The free end of a robot's crosswise beam has to be closed, and the same part has to hold the pin that stops the outer arm carriage.

Measured forward from the beam's front face, and up from its underside:

- Beam end: 46 mm deep, 120 mm high, with three M5 threads 8 mm behind the front face, at heights 5, 60 and 115.
- Stop pin: 19 mm diameter with an M5 thread in its end. Its axis is 10 mm forward, at height 46, and it points back along the beam.
- Two rails on the front face, at heights 16 and 104, stand 11.5 mm forward and end 3 mm short of the beam's end.
- Guide blocks on them fill the space from 3.5 to 23 mm forward. They must not run off.
- Load: the carriage can push the pin outward with 990 N.
- 500 a year, for oily factory air.

The pin stands in front of the beam, so the cap is a lever as well as a lid. I laser-cut it from 5 mm 6061 plate, then drill, countersink and powder-coat it.

It measures 65 × 123 mm with 4 mm corners. It reaches 19 mm in front of the beam, which backs the pin and covers the rail ends. Guide blocks that got past the pin would meet it before they left the rails. Above and below it overlaps the beam by 1 and 2 mm.

An outward push of 990 N prises the cap about its rear edge. The pin is 56 mm from that edge and the screws 38 mm, so the three M5 screws together carry 990 × 56 / 38 = 1.46 kN.

Bending is greatest along the row of screws: 990 × 18 = 17,800 N mm. With the full countersinks taken off, the section modulus is about 370 mm³ and the mean stress about 50 MPa. All four holes are countersunk, so the outer face is flush.

CAD program (OpenSCAD, mm):

```openscad
/*
Cross cap.

Drawn where it sits on the robot, with x forward and z up: the beam's front face lies at x = -116, its underside at z = 451 and its free end at y = -741.
CROSS_X ends at the rails' seats, which are milled 1 mm deep into the front face.
*/

$fn = 96;
eps = 0.01;

CROSS_X = [-162, -117];
CROSS_Y = [-741, 73];
CROSS_Z = [451, 571];
CROSS_MID = (CROSS_Z[0] + CROSS_Z[1]) / 2;
END_CAP_T = 5;
END_CAP_X = -97;
END_CAP_SCREWS = [for (z = [CROSS_Z[0] + 5, CROSS_MID, CROSS_Z[1] - 5]) [-124, z]];
STOP_PIN_AT = [-106, 497];

// M5 countersunk clearance hole
size = 5;
hole = 5.5;
cone = 2.24 * size + 0.1;

face = CROSS_Y[0] - END_CAP_T;

module rect(u0, u1, v0, v1, radius) {
    offset(r = radius) offset(delta = -radius)
        translate([u0, v0]) square([u1 - u0, v1 - v0]);
}

// Extrudes a section, drawn in x and z, from y = lo to y = hi.
module pad_y(lo, hi) {
    translate([0, hi, 0]) rotate([90, 0, 0])
        linear_extrude(hi - lo) children();
}

// A countersunk hole along z, with its mouth at z = 0.
module clearance(depth) {
    rotate_extrude()
        polygon([
            [0, -eps],
            [cone / 2 + eps, -eps],
            [hole / 2, (cone - hole) / 2],
            [hole / 2, depth + eps],
            [0, depth + eps]
        ]);
}

difference() {
    pad_y(face, CROSS_Y[0])
        rect(CROSS_X[0], END_CAP_X, CROSS_Z[0] - 2, CROSS_Z[1] + 1, 4);

    for (spot = concat(END_CAP_SCREWS, [STOP_PIN_AT]))
        translate([spot[0], face, spot[1]]) rotate([-90, 0, 0])
            clearance(END_CAP_T);
}
```
